- Passes the levelling motion of a robot's wrist across the elbow, from a lower to an upper rod, and carries two end-stop buffers.
- Datum: elbow axis, at the left face of its bearings; z to the right, angles from the upper rod's pin toward the lower's.
- Pivot: two bearings of 136 mm outside diameter, each 8 mm wide, from z = 0 to 18.
- Upper rod: 15 mm pin at radius 118, 0°. Its bearing's near face is at z = -11.
- Lower rod: 15 mm pin at radius 280, 98°. Its bearing's near face is at z = 37.
- Buffers, 40 mm across and long with an M8 stud, centred at z = 43: one at radius 124, 33°, facing back toward 0°; one at radius 112, 66°, facing the other way.
- The forearm's hub, 176 mm across, turns beside it from z = 19.
- Forces: upper rod 1.8 kN, lower 2.9 kN, buffer 2.7 kN.
- 300 yearly.

Three pivots in different planes and a tall buffer post would take many pieces to weld. As a casting they are one, and it parts flat without a core. Ductile iron takes the buffers' blows and gives the thin bearing rings a stiff seat.

A 12 mm web joins the three points, with a three-cornered window to save weight. The hub is 150 mm across and 18 wide, bored from both sides, with a 2 mm rib between the bearings. Each pin boss is 46 mm across and grips its pin over 21 mm plus a 5 mm nose. The nose is 22 mm across, so it touches only the rod bearing's inner ring.

The buffers share one dog that rises from the web just outside the forearm's hub. A 2.7 kN push, 29 mm above the web, bends it with 78 N m, less than 20 MPa. Bearing seats, pin holes and buffer seats are cut in one set-up, because errors in these centres would tilt the wrist.

The part in build123d (millimetres):

```python
"""Bell crank. z = 0 lies 9 mm left of the bearings' left face, so that z is the brief's plus 9; the brief's angles run from +x toward -y."""

import math
from collections import namedtuple
from functools import cache
from build123d import *

Bearing = namedtuple("Bearing", "bore outside width")
Stop = namedtuple("Stop", "meets lever angle sense horn")  # between forearm and bell crank
PITCH = {3: 0.5, 4: 0.7, 5: 0.8, 6: 1, 8: 1.25, 10: 1.5, 12: 1.75, 16: 2}
TAP_DRILL = {3: 2.5, 4: 3.3, 5: 4.2, 6: 5, 8: 6.8, 10: 8.5, 12: 10.2}
DRILL_POINT = 140
JIG_POINT = 118
LEAD_IN = 0.5  # chamfer at the mouth of a seat
TOOLING_HOLE = 6.8  # for the screws that hold a casting on the mill
STOCK = 3  # on the machined faces of castings
DRAFT = 1.5
ANCHOR_ARM, ANCHOR_ANGLE = 280, 155  # short side of the lower parallelogram
LEVER_ARM, LEVER_ANGLE = 118, 57  # short side of the upper parallelogram
CRANK_BEARING, CRANK_RIB_D = Bearing(120, 136, 8), 131
CRANK_R, CRANK_LEFT, CRANK_RIGHT, CRANK_WEB = 75, 9, 27, (11, 23)
CRANK_HOLES = [(76, -46), (-48, -86), (-30, -240), (84, 22)]  # tooling holes
CRANK_STOPS = Stop(36, 124, 90, 1, [(-32, 0), (20, 0), (20, 8), (-6, 58)]), Stop(-71, 112, 123, -1, [(-46, 31), (19, 7), (19, 0), (-32, 0)])
CRANK_BUFFER_L = 40
CRANK_BUFFER_SIDE = 52
CRANK_BUFFER_THREAD = 8
CRANK_BUFFER_STUD = 10
CRANK_DOG_W = 44
UPPER_RACE_RIGHT, LOWER_RACE_RIGHT = -2, 57  # the face of each rod's bearings that lies on the eye's shoulder
PIN_BEARING, PIN_BOSS_R, PIN_GRIP, PIN_NOSE_D, PIN_CAP_D, PIN_NOSE_H = Bearing(15, 35, 11), 23, 21, 22, 32, 5
LOWER_RACE_LEFT = LOWER_RACE_RIGHT - PIN_BEARING.width
UPPER_BOSS_LEFT = UPPER_RACE_RIGHT + PIN_NOSE_H
HOUSING_PRESS = 0.02
CRANK_SEAT, PIN_SEAT = (bearing.outside - HOUSING_PRESS for bearing in (CRANK_BEARING, PIN_BEARING))
ON_PLANE = (Align.CENTER, Align.CENTER, Align.MIN)
ORIGIN = [(0, 0)]


def polar(radius, angle):
    return radius * math.cos(math.radians(angle)), radius * math.sin(math.radians(angle))


def top(z, x=0, y=0):
    """A face that looks along +z. Its kin, bottom, looks along -z; every face's own z points out of the metal."""
    return Plane((x, y, z), (1, 0, 0), (0, 0, 1))


def bottom(z, x=0, y=0):
    return Plane((x, y, z), (1, 0, 0), (0, 0, -1))


CRANK_TAIL = polar(ANCHOR_ARM, LEVER_ANGLE - ANCHOR_ANGLE)


def outline(points):
    """A closed sketch through (u, v) corners; a third number rounds that corner."""
    with BuildSketch() as sketch:
        with BuildLine():
            Polyline([p[:2] for p in points], close=True)
        make_face()
        for u, v, radius in (p for p in points if len(p) == 3):
            fillet(sketch.vertices().sort_by_distance((u, v, 0))[0], radius)
    face = sketch.face()
    return face if face.normal_at().Z > 0 else -face


def belt(circles):
    """The outline that a belt would take round circles (u, v, radius), which stand counter-clockwise."""
    pairs = list(zip(circles, circles[1:] + circles[:1]))
    normals = [math.atan2(b[1] - a[1], b[0] - a[0]) - math.acos((a[2] - b[2]) / math.dist(a[:2], b[:2])) for a, b in pairs]
    on = lambda circle, angle: (circle[0] + circle[2] * math.cos(angle), circle[1] + circle[2] * math.sin(angle))
    with BuildSketch() as sketch:
        with BuildLine():
            for (a, b), angle, after in zip(pairs, normals, normals[1:] + normals[:1]):
                Line(on(a, angle), on(b, angle))
                ThreePointArc(on(b, angle), on(b, angle + (after - angle) % math.tau / 2), on(b, after))
        make_face()
    return sketch.face()


def turned(points, mode=Mode.ADD, on=Plane.XY):
    """Revolves (radius, z) corners about the z of a plane."""
    revolve(on * (Plane.XZ * outline(points)), Axis(on.origin, on.z_dir), mode=mode)


def drafted(face, forward, back=0, mode=Mode.ADD, draft=DRAFT):
    """Extrudes a face from the parting, with draft, one way or both."""
    for side, length in ((face, forward), (-face, back)):
        if length:
            extrude(side, length, taper=draft, mode=mode)


def cut(face, places, profile):
    """Takes a turned shape, as (radius, depth) corners, out of the metal at each place on a face."""
    tool = Solid.revolve(Plane.XZ * outline([(r, -depth) for r, depth in profile]), 360, Axis.Z)
    add([face.location * Pos(*place) * tool for place in places], mode=Mode.SUBTRACT)


def drilled(face, places, d, depth, above=0):
    cut(face, places, [(0, -above), (d / 2, -above), (d / 2, depth), (0, depth)])


def seat(face, d, depth, places=ORIGIN):
    """A bore with a lead-in."""
    cut(face, places, [(0, 0), (d / 2 + LEAD_IN, 0), (d / 2, LEAD_IN), (d / 2, depth), (0, depth)])


def faced(face, d, places=ORIGIN, stock=2 * STOCK):
    drilled(face, places, d, 0, above=stock)


def point_of(d, angle=DRILL_POINT):
    return d / 2 / math.tan(math.radians(angle / 2))


def thread_depth(thread):
    return 2 * thread + 2


def tapped(face, places, thread, depth=None, angle=DRILL_POINT):
    """Blind tapped holes, drilled three pitches deeper than the thread."""
    depth, core = depth or thread_depth(thread), TAP_DRILL[thread]
    floor = depth + 3 * PITCH[thread]
    cut(face, places, [(0, 0), (thread / 2, 0), (thread / 2, depth), (core / 2, depth), (core / 2, floor), (0, floor + point_of(core, angle))])


def pin_boss(near, far, width):
    """Holds a rod's pin. The near face is the rod's side, with a nose that the bearing's inner ring is clamped on; the pin's head lies on the far face, or sinks into it where the boss is wider than the grip."""
    nose, rim = PIN_NOSE_D / 2, PIN_BOSS_R + 4
    faced(near.offset(PIN_NOSE_H), 2 * rim)
    cut(near, ORIGIN, [(nose, -PIN_NOSE_H), (rim, -PIN_NOSE_H), (rim, 0), (nose, 0)])
    faced(far, 2 * PIN_BOSS_R + 2, stock=STOCK)
    if width > PIN_GRIP:
        seat(far, PIN_CAP_D, width - PIN_GRIP)
    seat(far.offset(PIN_GRIP - width), PIN_BEARING.bore, PIN_GRIP + PIN_NOSE_H)


def stop_face(stop, link_angle, end):
    """The seat (end = -1) or the tip (end = 1) of a buffer of the crank, in the frame of a link that stands at that angle. x points away from the elbow, z the way the buffer looks."""
    out, along = (Vector(polar(1, link_angle - stop.angle + turn)) for turn in (0, 90 * stop.sense))
    return Plane(out * stop.lever + along * end * CRANK_BUFFER_L / 2 + Vector(0, 0, CRANK_BUFFER_SIDE), out, along)


def beside(face, out, along):
    """(x, y) of a point in the plan of such a face."""
    return tuple(face.from_local_coords((out, 0, along)))[:2]


CRANK_PARTING = sum(CRANK_WEB) / 2
CRANK_BOSSES = [((LEVER_ARM, 0), UPPER_BOSS_LEFT, UPPER_BOSS_LEFT + PIN_GRIP), (CRANK_TAIL, CRANK_LEFT, LOWER_RACE_LEFT - PIN_NOSE_H)]  # place, left and right face
CRANK_BUFFER_SEATS, CRANK_DOG_RIGHT = [stop_face(stop, LEVER_ANGLE, -1) for stop in CRANK_STOPS], CRANK_BUFFER_SIDE + CRANK_DOG_W / 2


@cache
def crank_body():
    """The three-cornered bell crank as cast; x points to the upper rod's pin."""
    middle, half = CRANK_PARTING, (CRANK_WEB[1] - CRANK_WEB[0]) / 2
    with BuildPart() as body:
        drafted(top(middle) * belt([(0, 0, CRANK_R - 2), (*CRANK_TAIL, PIN_BOSS_R - 2), (LEVER_ARM, 0, PIN_BOSS_R - 2)]), half, half, draft=3)
        window = top(middle) * belt([(-22, -214, 11), (42, -92, 16), (-22, -106, 22)])
        drafted(window, half, half, Mode.SUBTRACT, draft=-3)
        bosses = [(place, PIN_BOSS_R, low - a, high + b) for (place, low, high), (a, b) in zip(CRANK_BOSSES, ((PIN_NOSE_H, 0), (0, PIN_NOSE_H)))]
        for place, radius, low, high in [((0, 0), CRANK_R, CRANK_LEFT, CRANK_RIGHT)] + bosses:
            turned([(0, low - STOCK), (radius - 0.6, low - STOCK), (radius, middle), (radius - 0.8, high + STOCK), (0, high + STOCK)], on=top(0, *place))
        dog = [(*beside(face, way * stop.sense * CRANK_DOG_W / 2, STOCK), 3) for face, stop in zip(CRANK_BUFFER_SEATS, CRANK_STOPS) for way in (1, -1)]
        drafted(top(middle) * outline(dog), CRANK_DOG_RIGHT - middle, half + 1, draft=1)
        hole = CRANK_RIB_D / 2 - STOCK
        turned([(0, 0), (hole + 0.6, 0), (hole, middle), (hole + 0.6, 2 * middle), (0, 2 * middle)], Mode.SUBTRACT)
    return body.part


(front, front_left, front_right), (tail, tail_left, tail_right) = CRANK_BOSSES
with BuildPart() as crank:
    add(crank_body())
    drilled(top(CRANK_RIGHT), ORIGIN, CRANK_RIB_D, CRANK_RIGHT - CRANK_LEFT)
    drilled(top(CRANK_WEB[1]), CRANK_HOLES, TOOLING_HOLE, CRANK_WEB[1] - CRANK_WEB[0])
    for face in (top(CRANK_RIGHT), bottom(CRANK_LEFT)):
        faced(face, 2 * CRANK_R + 4)
        seat(face, CRANK_SEAT, CRANK_BEARING.width)
    for face in CRANK_BUFFER_SEATS:
        with Locations(face):
            Box(CRANK_DOG_W + 10, CRANK_DOG_W + 2, 2 * STOCK, align=ON_PLANE, mode=Mode.SUBTRACT)
        tapped(face, ORIGIN, CRANK_BUFFER_THREAD, CRANK_BUFFER_STUD + 2, JIG_POINT)
    pin_boss(bottom(front_left, *front), top(front_right, *front), front_right - front_left)
    pin_boss(top(tail_right, *tail), bottom(tail_left, *tail), tail_right - tail_left)

result = crank.part
```
